Carries the rotor and the code disc of a 100 W servo motor. z counts from the mounting face into the motor.
- Output: plain, 8 h6, ending at z -25, through an 8.6 mm hole.
- Front bearing, bore 8 mm, z 0.5 to 6.5, pressed on from the front. Rear bearing, bore 6 mm, z 48.5 to 53.5, pressed on from the back.
- Rotor core: 9 mm bore with a flat 3.9 mm from the axis, z 9.4 to 38.8, slid on from the back and glued.
- Disc hub: 5 mm bore, on a shim against a step at z 57.8, held by a set screw, in line with the core's flat. A 7 mm hole surrounds the shaft just before it. Nothing may pass z 64.
- Loads: 76 N radial at z -20, 39 N axial, 0.95 N m, up to 5,000 rpm.
- 30,000 a year.

Parts arrive from both ends, so the diameter rises to one collar, 12 mm across, just in front of the rotor core, and falls away on each side. I turn it from C45 bar and grind the seats between centres, which keeps output, bearings and disc on one axis.

The bearing seats are 8.008 and 6.008 mm for a light press. The output end is drawn at 7.995 mm, and h6 lets it reach 8 mm. The front bearing's bore may measure 7.992 to 8 mm, so some bearings slide until their last 7 mm, and others are up to 0.008 mm tight and must be pressed the whole way, by the inner ring. Undercuts 1 mm wide at the two bearing shoulders, the collar and the step at z 57.8 let the wheel run out. Without the last, the wheel would leave a radius in the step's corner, and the hub's shim would ride on that and not on the step. It is 0.1 mm deep, which leaves the shim's 5 mm bore 0.1 mm clear all round, so the tool that cuts it may have a nose radius of 0.1 mm at most.

The front undercut, 7.6 mm across, is the weakest place: the rear bearing's 38 N at 45.5 mm gives 1.7 N m over 43 mm³, or 40 MPa. C45 carries that with plenty in hand.

Two flats in line, one under the core and one on the tail, set magnets and code disc to the same angle. The tail is 4.99 mm for the hub and ends at z 63.2.

The part in CadQuery (millimetres):

```python
"""Shaft."""

import math
import cadquery as cq

FRONT_L = 8
FRAME_L = 38
REAR_L = 7.5
RIM_L = 2
Z_REAR = FRONT_L + FRAME_L
BACK = REAR_L + RIM_L
Z_CAP = Z_REAR + BACK
FRAME_SEAT_L = 1.4
LEAD_IN = 0.3
BEARING_698, BEARING_696 = (8, 19, 6, 11.5, 16.2), (6, 15, 5, 8.9, 12.8)
SEAT_GRIP = 0.008
Z_FRONT_BEARING, Z_REAR_BEARING = 0.5, Z_REAR + 2.5
SHEETS = 84
SHEET_T = 0.35
STACK_L = SHEETS * SHEET_T
Z_STACK = FRONT_L + FRAME_SEAT_L
Z_STACK_END = Z_STACK + STACK_L
SHAFT_D, SHAFT_OUT, TIP_CHAMFER = 7.995, 25, 0.4  # 8 h6
SHOULDER_D, COLLAR_D, COLLAR_L, NECK_D, TAIL_NECK_D, TAIL_D = 10, 12, 1.5, 7.6, 5.8, 4.99
CORE_BORE = 9
CORE_FLAT = 3.9
CORE_PLAY = 0.04
UNDERCUT_W, UNDERCUT_DEPTH, TAIL_UNDERCUT_DEPTH, CENTRE_D, TAIL_FLAT = 1, 0.2, 0.1, 2, 2
Z_TAIL_STEP, Z_TAIL = Z_CAP + 2.3, Z_CAP + 7.7


def tan(degrees):
    return math.tan(math.radians(degrees))


def half_section(*corners):
    """The sketch of a revolve about z, from corners (r, z)."""
    return cq.Workplane("XZ").polyline(corners).close()


def shaft_corners():
    """The shaft's outline (r, z) from tip to tail, without its undercuts."""
    out, front, core, rear = SHAFT_D / 2, (BEARING_698[0] + SEAT_GRIP) / 2, (CORE_BORE - CORE_PLAY) / 2, (BEARING_696[0] + SEAT_GRIP) / 2
    shoulder, rear_end = Z_FRONT_BEARING + BEARING_698[2], Z_REAR_BEARING + BEARING_696[2]
    return [(out - TIP_CHAMFER, -SHAFT_OUT), (out, TIP_CHAMFER - SHAFT_OUT), (out, -1), (front, 0), (front, shoulder), (SHOULDER_D / 2, shoulder),
            (SHOULDER_D / 2, Z_STACK - COLLAR_L), (COLLAR_D / 2, Z_STACK - COLLAR_L), (COLLAR_D / 2, Z_STACK), (core, Z_STACK), (core, Z_STACK_END),
            (NECK_D / 2, Z_STACK_END + 1), (NECK_D / 2, Z_REAR_BEARING), (rear, Z_REAR_BEARING), (rear, rear_end), (TAIL_NECK_D / 2, rear_end + 0.5),
            (TAIL_NECK_D / 2, Z_TAIL_STEP), (TAIL_D / 2, Z_TAIL_STEP), (TAIL_D / 2, Z_TAIL - LEAD_IN), (TAIL_D / 2 - LEAD_IN, Z_TAIL)]


UNDERCUTS = [(BEARING_698[0] / 2 - UNDERCUT_DEPTH, Z_FRONT_BEARING + BEARING_698[2] - UNDERCUT_W), (BEARING_696[0] / 2 - UNDERCUT_DEPTH, Z_REAR_BEARING), (CORE_BORE / 2 - UNDERCUT_DEPTH, Z_STACK),
             (TAIL_D / 2 - TAIL_UNDERCUT_DEPTH, Z_TAIL_STEP)]

centre = CENTRE_D / 2 / tan(30)
shaft = half_section(
    (0, centre - SHAFT_OUT), (CENTRE_D / 2, -SHAFT_OUT), *shaft_corners(), (CENTRE_D / 2, Z_TAIL), (0, Z_TAIL - centre)
).revolve(360, (0, 0, 0), (0, 1, 0))
for r, z in UNDERCUTS:  # run-out for the grinding wheel
    shaft = shaft.cut(
        half_section((r, z), (COLLAR_D, z), (COLLAR_D, z + UNDERCUT_W), (r, z + UNDERCUT_W)).revolve(360, (0, 0, 0), (0, 1, 0))
    )
# two flats in line clock the magnets to the code disc
for flat, z in ((CORE_FLAT - CORE_PLAY / 2, Z_STACK), (TAIL_FLAT, Z_TAIL_STEP)):
    shaft = shaft.cut(
        cq.Workplane("XY", origin=(0, flat, z)).box(COLLAR_D, COLLAR_D, STACK_L + 1, centered=(True, False, False))
    )

result = shaft
```
